- Two of these, face to face, close the magnetic path through and round a transformer's coil.
- The primary has two turns and sees a 19.2 V square wave at 50 kHz. The bridge that drives it may make slightly unequal half waves, and the core must not saturate from them.
- Sizes in mm from the coil's middle, z along its axis. The bobbin is 43.8 long with a bore of 22.4; the wound coil is 43.2 in diameter.
- The coil's thick leads leave at the front and stay at least 13.8 forward of the axis.
- Room: a choke begins at z 32.3, and the pair must pass between screw bosses 66 apart.
- The transformer is potted in resin inside an aluminium box, in a battery used from -15 to 50 °C.
- Each battery has two transformers, so 120,000 halves a year.

At 50 kHz the core has to be ferrite; MnZn is pressed and fired, then ground on its mating faces. I use the ETD 59 form, 59.8 wide and 31 high.

- **Middle leg, 21.65 round:** its 368 mm2 keep the flux at 19.2 / (4 x 50,000 x 2 x 0.000368) = 0.13 T. It enters the bobbin with 0.75 to spare on diameter.
- **Outer legs:** each has about 184 mm2, half the middle leg, as each takes half the flux.
- **Window:** 44.7 across and 22.1 deep in each half, it leaves 0.75 round the coil and 0.4 along the bobbin.
- **Depth, 21.75:** the core leaves the coil's front open, so the leads pass in front of it.
- **Gap:** the middle leg is ground back by 0.15, which makes 0.3 in a pair. Each 10 A of direct current then adds about 0.08 T; without a gap it could saturate the core.

The model, in build123d:

```python
"""Core half. The gap in the middle leg keeps the core out of saturation when a bridge's half waves differ."""

from build123d import *

CORE_W, CORE_H, CORE_LEG, CORE_WINDOW_D, CORE_WINDOW_H, CORE_GAP = 59.8, 31, 21.65, 44.7, 22.1, 0.3  # ETD 59


def oblong(w, h, r=0):
    with BuildSketch(mode=Mode.PRIVATE) as outline:
        RectangleRounded(w, h, r) if r else Rectangle(w, h)
    return outline.sketch


with BuildPart() as core:
    extrude(oblong(CORE_W, CORE_LEG + 0.1, 1), CORE_H)
    with BuildSketch():
        Circle(CORE_WINDOW_D / 2)
        Circle(CORE_LEG / 2, mode=Mode.SUBTRACT)
    extrude(amount=CORE_WINDOW_H, mode=Mode.SUBTRACT)
    Cylinder(CORE_LEG / 2 + 1, CORE_GAP, mode=Mode.SUBTRACT)

result = core.part
```
